The shafts of a chain conveyor on an outdoor vehicle turn in sliding steel cheeks, and behind each cheek an M8 bolt, with a lock nut 13 mm across flats, takes the chains' pull; this lug holds that bolt. It stands in the corner between the vertical side of a steel beam and the underside of a steel deck that reaches 42 mm out from it; the cheek's tail slides flat along the beam, 15 mm thick, with its mid-height 24 mm below the deck, and a chain runs 62 mm below the deck. The bolt pushes with up to 7 kN along the beam when the drive's overload clutch slips, and 160 lugs are made a year.

Where the bolt sits decides the rest. It must bear fully on a tail 15 mm thick, yet its nut needs room to turn beside the beam. At 10.5 mm from the beam, the M8 tip ends 0.5 mm inside the tail's edge, and the nut's corners clear the beam by 3 mm.

The push then bends the lug about the beam: 7 kN × 10.5 mm = 74 N m. With 40 mm of height and 12 mm of thickness, the stress is 6 × 74,000 / (40 × 12²) = 77 MPa, even before the deck helps. Welds along beam and deck hold both edges.

I cut the lug by laser from 12 mm S235, 22 × 40 mm, and tap the hole M8, which gives 1.5 diameters of thread. It ends 22 mm above the lower chain. The hole is level with the tail's middle, so the push doesn't tip the cheek.

CAD program (build123d, mm):

```python
"""Jack lug. It stands in the corner of beam and deck: x runs out from the beam's side, y is the height above the road, with the deck's underside at 360, and z runs along the beam."""

import math
from build123d import *

FRAME_TOP = 250
LOAD_Z = 390
CHAINS = {"06B": (9.525, 6.35, 5.72, 8.53, 3.28, 13.5, 8.26, 1.05, 5.3),
          "10B": (15.875, 10.16, 9.65, 13.28, 5.08, 19.6, 14.73, 1.5, 9.1),
          "12B": (19.05, 12.07, 11.68, 15.62, 5.72, 22.7, 16.13, 1.8, 11.1)}


def pitch_radius(chain, teeth):
    return CHAINS[chain][0] / 2 / math.sin(math.pi / teeth)


STRAND_TEETH = 15
UNIT_Z = LOAD_Z - CHAINS["12B"][6] / 2 - pitch_radius("12B", STRAND_TEETH)
UNIT_BEAM = (40, 100, 4)
UNIT_FOOT = (176, 100, 8)
SHIM_T = 2  # under the beam's feet, as drawn; on the vehicle it is changed to set the chains' height
UNIT_BEAM_LOW = FRAME_TOP + SHIM_T + UNIT_FOOT[2]
UNIT_BEAM_TOP = UNIT_BEAM_LOW + UNIT_BEAM[1]
JACK_LUG = (22, 40, 12)
JACK_X = 10.5
CUT = Mode.SUBTRACT


def rect(u0, v0, u1, v1, r=0, mode=Mode.ADD):
    with Locations(((u0 + u1) / 2, (v0 + v1) / 2)):
        if r:
            RectangleRounded(abs(u1 - u0), abs(v1 - v0), r, mode=mode)
        else:
            Rectangle(abs(u1 - u0), abs(v1 - v0), mode=mode)


def holes(d, points):
    with Locations(*points):
        Circle(d / 2, mode=CUT)


with BuildPart() as piece:
    with BuildSketch():
        rect(0, UNIT_BEAM_TOP - JACK_LUG[1], JACK_LUG[0], UNIT_BEAM_TOP)
        holes(8, [(JACK_X, UNIT_Z)])
    extrude(amount=JACK_LUG[2])

result = piece.part
```
